- Catches up to 4 mL of filtrate in a centrifuge and carries a hanging filter insert. Heights are from the outside of its tip.
- Rotor hole: 17.2 mm wide, 100 mm deep, with a seat for a 22 mm cone that runs from 15.7 to 5.6 mm.
- Insert: its flange, 17.2 mm wide, rests at 119.1 mm. Below it a curved root shrinks from 16.1 to 14.9 mm within 1.5 mm. The body is 14.2 mm wide at 81 mm, its ribs span 14.1 mm at 76 mm, and it ends at 48.1 mm.
- Cap: one-start right-hand thread, 2 mm pitch, 19.1 mm over its roots and 17.7 mm at its crests, covering 113.5 to 119 mm in both closed positions.
- Load: 463 N down on the rim.
- Users read 2 to 4 mL through the wall, at 4 to 30 °C, with buffers and 70% ethanol.
- 2,000,000 a year.

The tube must be clear, tough and cheap in millions, so it is injection moulded in medical polypropylene.

The barrel grows from 15.7 mm above the cone to 16.9 mm under the neck, which enters the 17.2 mm hole and gives the mould draft. The bore is 15.2 mm near the top and narrows by 0.5° a side for the long core. It still leaves the insert at least 0.15 mm a side. Walls stay between 0.9 and 1.2 mm in barrel and cone, so they cool evenly.

The mouth flares to 16.1 mm over 1.5 mm to clear the flange's root. That leaves a rim 0.6 mm wide. The flange bears on about 28 mm² of it, so 463 N gives 17 MPa.

The neck is 17.3 mm, with a 5 mm band for 2.5 turns of thread. Five ticks, 0.15 mm deep, mark 2 to 4 mL. They reach 80° round the barrel.

The model, in build123d:

```python
"""Tube."""

from math import radians, tan
from build123d import *

LENGTH = 124
MOUTH_LEAD = 1.5
MARK_H, MARK_DEPTH = 0.45, 0.15  # ticks of the filtrate scale
CAP_H = 11
ROOF = 1.8
CAP_MOUTH_H = 0.5
THREAD_D, PITCH, TURNS = 18.9, 2, 2.5  # round form 0.7 deep, right hand, one start; the cap's crests clear the flange
LINER_T = 1
LINER_SQUEEZE = 0.3
BARREL_D, BARREL_LOW_D, CONE_L, TIP_D, TIP_R, KNEE_R = 16.9, 15.7, 22, 5.6, 1.2, 10
NECK_D, NECK_L = 17.3, 6  # the thread's root
BORE_D, BORE_DRAFT, BORE_CONE_L, BORE_TIP_D, TUBE_FLOOR = 15.2, 0.5, 22.5, 3.7, 1.2
FILTRATE_MARKS = (27, 30.3, 33.5, 36.8, 40)  # 2 to 4 mL by 0.5 mL
FILTRATE_MARK_ARC = 80
INSERT_L = 73.4
FLANGE_T = 2.4
BLEND_W = 0.6  # the flange's root is a quarter ellipse, as long as the tube's lead-in and a little wider
RESERVOIR_D = 14.9
CAP_Z = LENGTH - CAP_H
LINER_Z = LENGTH - ROOF - LINER_T
INSERT_Z = LINER_Z + LINER_SQUEEZE - INSERT_L
FLANGE_Z = INSERT_L - FLANGE_T
MOUTH_D = RESERVOIR_D + 2 * BLEND_W
TUBE_L = INSERT_Z + FLANGE_Z
NECK_Z = TUBE_L - NECK_L
BORE_LOW_D = BORE_D - 2 * (TUBE_L - MOUTH_LEAD - BORE_CONE_L) * tan(radians(BORE_DRAFT))
THREAD_Z = CAP_Z + CAP_MOUTH_H
THREAD_TOP = THREAD_Z + TURNS * PITCH


def barrel_radius(z):
    return (BARREL_LOW_D + (BARREL_D - BARREL_LOW_D) * (z - CONE_L) / (NECK_Z - CONE_L)) / 2


def corner(sketch, r, z):
    return sketch.vertices().sort_by_distance((r, z, 0))[0]


with BuildPart() as tube:
    with BuildSketch(Plane.XZ) as wall:
        Polygon(
            (0, 0), (TIP_D / 2, 0), (BARREL_LOW_D / 2, CONE_L), (BARREL_D / 2, NECK_Z), (NECK_D / 2, NECK_Z),
            (NECK_D / 2, THREAD_Z), (THREAD_D / 2, THREAD_Z), (THREAD_D / 2, THREAD_TOP), (NECK_D / 2, THREAD_TOP),
            (NECK_D / 2, TUBE_L), (MOUTH_D / 2, TUBE_L), (BORE_D / 2, TUBE_L - MOUTH_LEAD),
            (BORE_LOW_D / 2, BORE_CONE_L), (BORE_TIP_D / 2, TUBE_FLOOR), (0, TUBE_FLOOR), align=None,
        )
        fillet([corner(wall, TIP_D / 2, 0), corner(wall, BORE_TIP_D / 2, TUBE_FLOOR)], TIP_R)
        fillet([corner(wall, BARREL_LOW_D / 2, CONE_L), corner(wall, BORE_LOW_D / 2, BORE_CONE_L)], KNEE_R)
    revolve(axis=Axis.Z)
    # Filtrate scale, centred on -Y
    with BuildSketch(Plane.XZ.rotated((0, 0, -90 - FILTRATE_MARK_ARC / 2))):
        with Locations([(barrel_radius(z), z) for z in FILTRATE_MARKS]):
            Rectangle(2 * MARK_DEPTH, MARK_H)
    revolve(axis=Axis.Z, revolution_arc=FILTRATE_MARK_ARC, mode=Mode.SUBTRACT)

result = tube.part
```
